Hire customers fit the propellers of this six-rotor drone themselves. Design the one for rotors that turn clockwise, seen from above.

- Thrust 18 N at 2,900 rpm in hover; 35 N at 4,000 rpm with no more than 0.9 N m. Sideways airflow up to 15 m/s makes the load swing once a turn.
- Neighbouring rotor axes are 600 mm away and carry the same size. Leave at least 20 mm between tips.
- Seat: 28 mm in diameter, with a pilot 9.96 mm in diameter and 10.7 mm high. Two 3 mm drive pins stand 5 mm proud, 18 mm apart.
- From above, an 18 mm spring washer presses with 235 N.
- Rotors of the other hand have their pins 22 mm apart. This propeller must not seat there, nor upside down.
- -25 to 50 °C, rain. The works can't lay up carbon laminate.
- 450 a year.

With laminate ruled out and 450 a year wanted, I mould it in 30% glass-filled nylon. The diameter is 566 mm, with two blades. Pitch falls from 20° near the root to 9° at the tip.

Nylon is weak in fatigue, so the root gets depth: 9 mm in the hub, 8 mm at radius 30, thinning to 5 mm at radius 56. Solid nylon that thick would shrink into voids. Three grooves from below core each root and leave ribs along the load; they run out in the blade by radius 72.

The hub is 11 mm high, just above the 10.7 mm pilot, so the spring presses on nylon and not on metal. The bore is reamed to 10 mm. The pin holes are 18 mm apart and blind from below, so wrong pins or an upturned propeller hold it off its seat. Peak torque puts 0.9 / 0.018 = 50 N on each pin, or 3.3 MPa on the nylon.

Each one is balanced by hand. The root still needs a whirl and fatigue test.

The model, in build123d:

```python
"""Propeller CW. z = 0 is the middle of the hub's height, so the face on the seat lies at z = -5.5."""

import functools
import math
from build123d import *

CW, CCW = -1, 1
HUB_D = 28
PIN_CIRCLE = {CW: 18, CCW: 22}  # with blind holes: a propeller of the other hand, or upside down, stands on the pins
PROP_HUB_T, PROP_BORE, PROP_PIN_HOLE, PROP_PIN_DEPTH, BLADE_SECTIONS = 11, 10, 3.2, 8, 28
BLADE = [(7, 24, 9, 0, 12, -2.3), (30, 27, 8, 8, 11.5, 0.3), (56, 45, 5, 20, 13.5, 4.4), (85, 57, 4.3, 18.5, 17, 5.2), (140, 53, 3.5, 14, 17.5, 5.7),
         (200, 40, 2.6, 11, 16.5, 5.2), (252, 28, 1.9, 9.5, 13.5, 4.2), (274, 22, 1.6, 9, 9, 3.7), (283, 9, 1.4, 9, 1, 3.2)]  # deep roots for nylon
PROP_DRAFT, ROOT_BLEND, ROOT_CORE_W = 1, 0.8, 1.5
ROOT_CORES = [[(-8.5, 8.8, -6), (-7, 8.8, 3), (7, 8.8, 3), (12, 8.2, 0.8), (22, 7, 1.5), (46, 7, 2), (72, 7, 0.5)],
              [(6, 4, -6), (7, 4, 3), (11, 4, 2), (22, 1.8, 1.7), (46, 1.4, 0.8), (72, 1.4, -1.5)],
              [(6, -4, -6), (7, -4, 3), (11, -4, 1), (18, -3.4, 0.4), (46, -4, -1), (72, -4, -3.2)]]
AEROFOIL = [(0.5, -0.22), (0.25, -0.3), (0.07, -0.27), (0, 0), (0.07, 0.42), (0.25, 0.7),
            (0.5, 0.68), (0.75, 0.45), (0.95, 0.2), (1, 0), (0.95, -0.15), (0.75, -0.15)]  # blunt trailing edge


def polar(r, angle):
    return r * math.cos(math.radians(angle)), r * math.sin(math.radians(angle))


DRIVE_PINS = {hand: [(x * circle / 2, 0) for x in (-1, 1)] for hand, circle in PIN_CIRCLE.items()}
UNDER = (Align.CENTER, Align.CENTER, Align.MAX)
CUT = Mode.SUBTRACT


def half_section(outside, inside=None, axis="Z"):
    """The section of a turned piece between two profiles of (place along the axis, diameter)."""
    inside = inside or [(outside[0][0], 0), (outside[-1][0], 0)]
    points = [(d / 2, s) if axis == "Z" else (s, d / 2) for s, d in [*outside, *reversed(inside)]]
    with BuildSketch(Plane.XZ) as section:
        with BuildLine():
            Polyline(*points, close=True)
        make_face()
    return section.sketch


def eased(rows, count):
    """Rows at even steps, on curves that pass through the given ones and never overshoot them."""
    steps = [math.dist(a, b) for a, b in zip(rows, rows[1:])]
    rates = [[(v - u) / h for u, v in zip(a, b)] for a, b, h in zip(rows, rows[1:], steps)]
    slopes = [rates[0], *([2 * p * q / (p + q) if p * q > 0 else 0 for p, q in zip(a, b)] for a, b in zip(rates, rates[1:])), rates[-1]]
    out = []
    for i in range(count):
        s, k = i * sum(steps) / (count - 1), 0
        while k < len(steps) - 1 and s > steps[k]:
            s, k = s - steps[k], k + 1
        t, h = s / steps[k], steps[k]
        out.append([(1 + 2 * t) * (1 - t) ** 2 * a + t * (1 - t) ** 2 * h * p + t * t * (3 - 2 * t) * b + t * t * (t - 1) * h * q
                    for a, b, p, q in zip(rows[k], rows[k + 1], slopes[k], slopes[k + 1])])
    return out


def smooth_face(points):
    return Face(Wire([Edge.make_spline(points, periodic=True, parameters=list(range(len(points) + 1)))]))


def blade_point(row, along, up):
    """A point of a blade's section: along the chord from the leading edge, and up from it, as shares of chord and thickness."""
    radius, chord, thickness, pitch, forward, rise = row
    c, s = polar(1, pitch)
    return Vector(radius, forward - along * chord * c - up * thickness * s, rise - along * chord * s + up * thickness * c)


@functools.cache
def propeller_blank():
    with BuildPart() as blade:
        loft([smooth_face([blade_point(row, *p) for p in AEROFOIL]) for row in eased(BLADE, BLADE_SECTIONS)])
    parting, taper = BLADE[0][-1], 2 * math.tan(math.radians(PROP_DRAFT))
    hub = [(z, HUB_D - taper * abs(z - parting)) for z in (-PROP_HUB_T / 2, parting, PROP_HUB_T / 2)]
    with BuildPart() as propeller:
        revolve(half_section(hub).rotate(Axis.Z, 90), Axis.Z)
        with PolarLocations(0, 2):
            add(blade.part)
        fillet(propeller.edges(Select.NEW), ROOT_BLEND)
    return propeller.part


@functools.cache
def propeller_cores(hand):
    """The grooves and the two pin holes under a propeller."""
    half, foot = ROOT_CORE_W / 2, ROOT_CORE_W / 2 + PROP_HUB_T * math.tan(math.radians(PROP_DRAFT))
    with BuildSketch(Plane.YZ) as section:
        with BuildLine():
            ThreePointArc((-half, -half), (0, 0), (half, -half))
            Polyline((half, -half), (foot, -PROP_HUB_T), (-foot, -PROP_HUB_T), (-half, -half))
        make_face()
    with BuildPart() as grooves:
        for floor in ROOT_CORES:
            loft([Pos(point) * section.sketch for point in floor], ruled=True)
    with BuildPart() as cores:
        with PolarLocations(0, 2):
            add(grooves.part)
        with Locations(*[(x, y, PROP_PIN_DEPTH - PROP_HUB_T / 2) for x, y in DRIVE_PINS[hand]]):
            Cylinder(PROP_PIN_HOLE / 2, PROP_HUB_T, align=UNDER)
    return cores.part


hand = CW

with BuildPart() as propeller:
    add(propeller_blank())
    add(propeller_cores(hand), mode=CUT)
    if hand == CW:
        mirror(about=Plane.XZ, mode=Mode.REPLACE)
    Hole(PROP_BORE / 2)

result = propeller.part
```
